Inside a robot's elbow, a belt drives a reducer through this hollow shaft, at up to 2,960 rpm and 6 N m, while a 28 mm shaft turns separately inside it. From the rear end, a pulley with a 45 mm bore and an 8 mm keyway covers the first 28 mm, and a ball bearing of 45 mm bore sits from 35 to 47 mm. The reducer's socket, 45 mm with a 14 mm keyway, covers 292 to 316 mm. The inner shaft's rear needle bearing, a cup 37 mm across and 16 mm long, must sit in the rear end and carries belt pull. 150 are needed each year.

The torque is tiny for a tube this size, so the neighbours set the diameters. I start from C45 precision tube, 50 mm outside and 32 mm inside, which clears the inner shaft by 2 mm all round. Only the two ends are turned.

The rear end is bored to 36.975 mm for 16 mm, a press fit for the needle cup, because the cup turns under the belt's pull and would creep if loose. The pulley's seat is 44.97 mm so that it slides on. The bearing's seat behind it is 45.01 mm and ends at the 50 mm shoulder. The front end is 44.97 mm for the socket.

The rear keyway starts at 16 mm, where the cup ends. There, 3.4 mm of wall stays under it; over the cup it would be 0.9 mm. Low keys, cut only 3.1 and 4 mm deep, suit the thin wall.

The part in CadQuery (millimetres):

```python
"""Drive tube."""

import cadquery as cq

LEAD = 0.5  # lead-in chamfer of seats, spigots and shaft ends
PLAY = 0.03
TIGHT, CUP_TIGHT = 0.01, 0.025  # a bearing's shaft is k5; a drawn cup's seat is N7
# DIN 6885-3, the low form for tubes: width, height, length, depth in the shaft
KEY_8_LOW, KEY_14_LOW = (8, 5, 12, 3.1), (14, 6, 16, 4)
B6909_BORE = 45
BIG_NEEDLE_OD, BIG_NEEDLE_W = 37, 16  # HK3016-2RS


def pressed(d):
    """The bore that takes an outer ring."""
    return d - CUP_TIGHT


WAVE_4_DEPTH = 40
WAVE_4_SOCKET = 9
CASE_BELT_W = 15
PULLEY_HUB_L = 8
PULLEY_RIM = 1.5
PULLEY_SIDE_PLAY = 1


def pulley_length(belt_w):
    return PULLEY_HUB_L + belt_w + 2 * (PULLEY_RIM + PULLEY_SIDE_PLAY)


HOUSING_REAR = -97
NOSE_X = 205
PLATE_SPIGOT_H = 8
PULLEY_4_X = -108
DRIVE_TUBE_X, DRIVE_TUBE_D, DRIVE_TUBE_BORE = PULLEY_4_X - pulley_length(CASE_BELT_W), 50, 32
DRIVE_SOCKET_X, DRIVE_SOCKET_L = NOSE_X - WAVE_4_DEPTH - WAVE_4_SOCKET, 24
DRIVE_TUBE_L = DRIVE_SOCKET_X + DRIVE_SOCKET_L - DRIVE_TUBE_X
DRIVE_TUBE_KEYS = [(KEY_14_LOW, B6909_BORE, DRIVE_TUBE_L - DRIVE_SOCKET_L / 2), (KEY_8_LOW, B6909_BORE, BIG_NEEDLE_W + KEY_8_LOW[2] / 2)]

bore_r = DRIVE_TUBE_BORE / 2
cup_r = pressed(BIG_NEEDLE_OD) / 2
slide_r = (B6909_BORE - PLAY) / 2
seat_r = (B6909_BORE + TIGHT) / 2
pulley_z = PULLEY_4_X - DRIVE_TUBE_X
shoulder_z = HOUSING_REAR + PLATE_SPIGOT_H - DRIVE_TUBE_X
socket_z = DRIVE_SOCKET_X - DRIVE_TUBE_X

profile = [
    (bore_r, BIG_NEEDLE_W), (cup_r, BIG_NEEDLE_W),
    (cup_r, LEAD), (cup_r + LEAD, 0),  # both rings of the inner tube's rear bearing turn under the belt's pull, so both are pressed; it floats on its needles
    (slide_r - LEAD, 0), (slide_r, LEAD), (slide_r, pulley_z), (seat_r, pulley_z + 1),
    (seat_r, shoulder_z), (DRIVE_TUBE_D / 2, shoulder_z),
    (DRIVE_TUBE_D / 2, socket_z), (slide_r, socket_z), (slide_r, DRIVE_TUBE_L - LEAD), (slide_r - LEAD, DRIVE_TUBE_L),
    (bore_r, DRIVE_TUBE_L),
]

piece = cq.Workplane("XZ").polyline(profile).close().revolve(360, (0, 0, 0), (0, 1, 0))

for (w, h, length, shaft_depth), shaft, z in DRIVE_TUBE_KEYS:
    floor = cq.Plane(origin=(shaft / 2 - shaft_depth, 0, z), xDir=(0, 0, 1), normal=(1, 0, 0))
    piece = piece.cut(cq.Workplane(floor).slot2D(length, w).extrude(h))

result = piece
```
